A hollow-shaft encoder rides on a motor shaft, and something must stop its body from turning while it follows slight run-out, tilt and 0.15 mm of growth along the shaft. The body is 36 mm across; measured from the mounting floor it reaches from 4 to 24 mm, and its rear face has two M2.5 threads at radius 13 with 0.5 mm washers on them. A collar 15 mm across turns in the middle of that face, the floor has two M2.5 threads at radius 24.5, a quarter turn from the others, and a cover of 57 mm bore surrounds it all; 1,500 a year.

Stiff in twist, soft in the other directions: that points to thin leaves. I cut one piece of 0.3 mm 301 strip by laser and bend it into a bridge over the encoder, feet first, then the leaves. The inside bend radius is 1.2 mm, four thicknesses, so hard strip doesn't crack.

Two leaves 12 mm wide stand 38 mm apart, 1 mm clear of the body on each side. Across its face each yields at about 4 N/mm (12EI/L³ over 24.5 mm); edgewise it is stiff, and that holds the body against twist. The price is that run-out in the edgewise direction loads the encoder's bearings, which needs a test.

On top the strip widens to a ring, 32 mm outside with a 17 mm hole round the collar. It is screwed to the encoder a quarter turn from the leaves, so it can flex between them for tilt and growth.

The part in build123d (millimetres):

```python
"""Encoder spring. It stops the encoder's body from turning. Its two leaves follow the shaft's run-out; its ring, screwed to the encoder a quarter turn from them, follows tilt and 0.15 of growth."""

from build123d import *

ADAPTER_AT = 201
ENCODER_AT = 206
CLEAR = {2.5: 2.9, 3: 3.4, 4: 4.5, 5: 5.5}  # clearance holes
ADAPTER_FLOOR = 1
ENCODER_L = 20
ENCODER_SCREW_R = 13
SPRING_T, SPRING_BEND, SPRING_W, SPRING_SPAN, SPRING_L, SPRING_EYE, SPRING_HOLE = 0.3, 1.2, 12, 38, 55.4, 32, 17
SPRING_SCREW_R = 24.5
SPRING_AT = ADAPTER_AT + ADAPTER_FLOOR
SPACING_WASHER = (2.7, 6, 0.5)  # ISO 7089 M2.5, between the encoder and the spring's ring
SPRING_H = ENCODER_AT + ENCODER_L + SPACING_WASHER[2] - SPRING_AT
ENCODER_SCREWS = [(0, -ENCODER_SCREW_R), (0, ENCODER_SCREW_R)]
UP = (Align.CENTER, Align.CENTER, Align.MIN)

leg, top = (SPRING_SPAN + SPRING_T) / 2, SPRING_H + SPRING_T / 2
with BuildPart() as spring:
    with BuildSketch(Plane.XZ):
        with BuildLine():
            FilletPolyline((-SPRING_L / 2, SPRING_T / 2), (-leg, SPRING_T / 2), (-leg, top), (leg, top), (leg, SPRING_T / 2), (SPRING_L / 2, SPRING_T / 2), radius=SPRING_BEND + SPRING_T / 2)
        trace(line_width=SPRING_T)
    extrude(amount=SPRING_W / 2, both=True)
    with Locations((0, 0, SPRING_H)):
        Cylinder(SPRING_EYE / 2, SPRING_T, align=UP)
    Hole(SPRING_HOLE / 2)
    with Locations(*ENCODER_SCREWS, (-SPRING_SCREW_R, 0), (SPRING_SCREW_R, 0)):
        Hole(CLEAR[2.5] / 2)

result = spring.part
```
